This part turns a crank's rotation into the bounce of a toy dancer. With the crank shaft's axis as datum, the lower pin circles at 6 mm radius, and the upper pin slides on a vertical line through the axis, from 12 to 24 mm above it. Both pins are steel, 2.45 mm in diameter, with 4.2 mm heads. The lower leaves 1.8 mm between crank and head, the upper 2.3 mm between block and head. The lower joint must run without rattle; the upper one must let the block twist 5° each way about the vertical. Lifting the doll off by hand loads the part with 25 N. It makes up to five strokes a second in an oiled indoor movement. The workshop needs 500 a year.

The pins' travel sets the centres at 18 mm, three times the throw, so the part leans 19.5° at most. It is cut by laser from 1.5 mm brass, which runs well on oiled steel pins and leaves 0.15 mm on each face at the crank and 0.4 mm at the block.

The two eyes differ on purpose. The lower is reamed to 2.5 mm for 0.05 mm of play. The upper is drilled to 2.75 mm; a 5° twist needs 2.45 / cos 5° + 1.5 x tan 5° = 2.59 mm. Both eyes are 6 mm across, so the 4.2 mm heads bear on flat metal. The web between them is 3 mm wide with 2 mm fillets; at 25 N it carries under 6 MPa, so strength does not set its width.

The part in OpenSCAD (millimetres):

```openscad
// Link, laid along x with the origin midway between its eyes: the lower eye, for the crank, is at x = -9, the upper one, for the block, at x = 9.

$fn = 96;

LINK_L = 18;
LINK_T = 1.5;
LINK_EYE = 3;
LINK_W = 3;
LINK_BORE = 2.5;
WRIST_HOLE = 2.75;
FILLET_R = 2;

eps = 0.01;

module outline() {
    offset(r = -FILLET_R) offset(delta = FILLET_R) {
        square([LINK_L, LINK_W], center = true);
        for (x = [-LINK_L / 2, LINK_L / 2])
            translate([x, 0]) circle(r = LINK_EYE);
    }
}

module link() {
    difference() {
        linear_extrude(height = LINK_T, center = true) outline();
        for (eye = [[-LINK_L / 2, LINK_BORE], [LINK_L / 2, WRIST_HOLE]])
            translate([eye[0], 0, 0])
                cylinder(d = eye[1], h = LINK_T + 2 * eps, center = true);
    }
}

link();
```
